This sheet forms the outer ring of a servo motor's stator, which closes the magnetic path behind a separately made star of twelve teeth, joined by thin bridges at the bore. A pack of 112 is 56 mm long, so we need 1,120,000 a year.

- Outside: an aluminium frame, bored to 112.8 mm ±0.0175, is shrunk on over a coat of epoxy and must be tight when cold. When hot, the aluminium outgrows the steel and the epoxy holds the pack.
- Inside: each tooth is 8.5 mm wide and ends on a flat 49.5 mm from the axis. From there a dovetail rises 2 mm, 4.4 mm wide at its neck and 5.8 mm at its top. The pack is lowered hot over all twelve at once, and epoxy fills what play remains.
- Each tooth carries a bobbin whose flat end cheek, 22.2 mm wide, reaches to 49.3 mm.
- The shrinking fixture needs a feature behind one tooth to clock the pack.

The field alternates at up to 333 Hz. Peak torque is 14.3 N m on the whole pack.

Sheet count and pack length fix 0.5 mm sheet. M400-50A keeps iron loss moderate at these frequencies, and at over a million a year the ring is stamped, from strip already coated with bonding varnish.

The outside is 112.9 mm, +0.055/-0.05. Against the frame's band that leaves 0.03 to 0.17 mm of interference, so it is always tight when cold.

The window has twelve flats at 49.5 mm for the bobbins. Its dovetail sockets have 0.15 mm of play on each flank, so that all twelve slide on together. Outside them 4.9 mm of steel remains, more than half a tooth's width, which is the share of flux that turns each way. Corners have a 0.25 mm radius for the punch.

A round-ended notch, 3 mm wide and about 2 mm deep, clocks the pack. It leaves 3 mm of steel over that one socket.

The model, in build123d:

```python
"""Yoke lamination."""

import math
from build123d import *

PUNCH_R = 0.25
GLUE_PLAY = 0.02
SHEET = 0.5
TEETH = 12
STATOR_D = 112.9
YOKE_R = 49.5
DOVETAIL_NECK, DOVETAIL_W, DOVETAIL_H, DOVETAIL_LAND, DOVETAIL_PLAY = 4.4, 5.8, 2, 0.5, 0.15
MARK_R, MARK_W, MARK_ANGLE = 56, 3, 270
OUTER_CHEEK = (22.2, 7.5)


def polar(r, angle):
    return r * math.cos(math.radians(angle)), r * math.sin(math.radians(angle))


def turned(point, angle):
    """The point turned about the motor axis; a corner radius stays with it."""
    c, s = polar(1, angle)
    return point[0] * c - point[1] * s, point[0] * s + point[1] * c, *point[2:]


def figure(corners, plane=Plane.XY):
    """A sketch through corners (x, y) or (x, y, radius)."""
    with BuildSketch(plane) as sketch:
        Polygon(*[c[:2] for c in corners], align=None)
        for radius in sorted({c[2] for c in corners if len(c) > 2}):
            places = [c[:2] for c in corners if c[2:] == (radius,)]
            fillet([v for v in sketch.vertices() if any(math.dist((v.X, v.Y), p) < 1e-6 for p in places)], radius)
    return sketch.sketch


def round_about(half, count, start=0):
    """A closed outline from half of one repeat, given on the +y side of the x axis; all corners get the punch's radius."""
    repeat = [(x, -y) for x, y in reversed(half)] + half
    return [turned((x, y, PUNCH_R), start + k * 360 / count) for k in range(count) for x, y in repeat]


def dovetail(flank_play=0, top_play=0):
    top, wide, neck = YOKE_R + DOVETAIL_H, DOVETAIL_W / 2 + flank_play, DOVETAIL_NECK / 2 + flank_play
    return [(top + top_play, wide), (top - DOVETAIL_LAND, wide), (YOKE_R + DOVETAIL_LAND, neck), (YOKE_R, neck)]


YOKE_WINDOW = round_about([*dovetail(DOVETAIL_PLAY, GLUE_PLAY), (YOKE_R, OUTER_CHEEK[0] / 2 + PUNCH_R)], TEETH)
YOKE_NOTCH = [polar(r, MARK_ANGLE) for r in (MARK_R, STATOR_D / 2 + 1)]  # centres of its two round ends

with BuildPart() as lamination:
    with BuildSketch():
        Circle(STATOR_D / 2)
        add(figure(YOKE_WINDOW), mode=Mode.SUBTRACT)
        SlotArc(Edge.make_line(*YOKE_NOTCH), MARK_W, mode=Mode.SUBTRACT)
    extrude(amount=SHEET)

result = lamination.part
```
